In a drone's lift motor, two 6004 bearings sit 26 mm apart, face to face, in one 41.98 mm bore of an aluminium casting. This part keeps their outer rings apart. Each outer ring has a flat face from 35 to 42 mm diameter, with a seal inside 36 mm. An aluminium sleeve of 24.8 mm, also 26 mm long, turns with the shaft through the middle. The rotor pulls upward with up to 550 N, which passes from the lower outer ring through this part to the upper one. The motor heats up in use. Yearly need: 80,000.

A plain ring does the job: 26 mm long, 41.8 mm outside and 37 mm inside. It is turned from aluminium tube, so little metal is cut away and both ends can be faced square.

The outside is 0.18 mm smaller than the bore, so it slides in and leaves the bearings to locate themselves. The 37 mm bore clears the seal by 0.5 mm a side and the turning sleeve by 6.1 mm.

Its end face is 297 mm², so 550 N presses with only 1.9 MPa. Strength therefore doesn't choose the material; heat does. The casting and the inner sleeve are both aluminium. A steel ring would grow 17 µm less than the sleeve over 60 K, which would change the bearings' play. An aluminium one grows with them.

The part in build123d (millimetres):

```python
"""Bearing spacer."""

from math import copysign, radians, sin, tan
from build123d import *

BEARING_D = 42
SPACER_L = 26
SIDE = Plane.XZ.location
Z = Vector(0, 0, 1)


def rect(x0, x1, y0, y1):
    return [(x0, y0), (x1, y0), (x1, y1), (x0, y1)]


def rounded(points, radii, close=True):
    """A polyline with an arc in each corner that has a radius."""
    stops = []
    for k, (p, r) in enumerate(zip(points, radii)):
        a, b = (points[k - 1] - p).normalized(), (points[(k + 1) % len(points)] - p).normalized()
        half = radians(a.get_angle(b)) / 2
        stops.append([p + a * (r / tan(half)), p + (a + b).normalized() * (r / sin(half) - r), p + b * (r / tan(half))] if r else [p])
    edges = []
    for k, stop in enumerate(stops):
        if len(stop) > 1:
            edges.append(Edge.make_three_point_arc(*stop))
        if close or k + 1 < len(stops):
            edges.append(Edge.make_line(stop[-1], stops[(k + 1) % len(stops)][0]))
    return Wire(edges)


def sketch(points, z=0, r=0, inset=0):
    """A closed outline of corners (x, y) or (x, y, radius), moved inward by inset."""
    spots = [Vector(p[0], p[1], z) for p in points]
    turn = copysign(1, sum(a.cross(b).Z for a, b in zip(spots, spots[1:] + spots[:1])))
    moved, radii = [], []
    for k, p in enumerate(spots):
        a, b = (p - spots[k - 1]).normalized(), (spots[(k + 1) % len(spots)] - p).normalized()
        moved.append(p + Z.cross(a + b) * (turn * inset / (1 + a.dot(b))))
        radius = points[k][2] if len(points[k]) > 2 else r
        radii.append(radius and max(radius - inset * copysign(1, turn * a.cross(b).Z), 0.3))
    return rounded(moved, radii)


def turned(profile):
    """A profile of corners (radius, z) revolved about z."""
    return Solid.revolve(Face(SIDE * sketch(profile)), 360, Axis.Z)


def ring(outside, bore, z0, z1):
    return turned(rect(bore / 2, outside / 2, z0, z1))


SPACER_D = (BEARING_D - 0.2, 37)

with BuildPart() as part:
    add(ring(*SPACER_D, 0, SPACER_L))

result = part.part
```
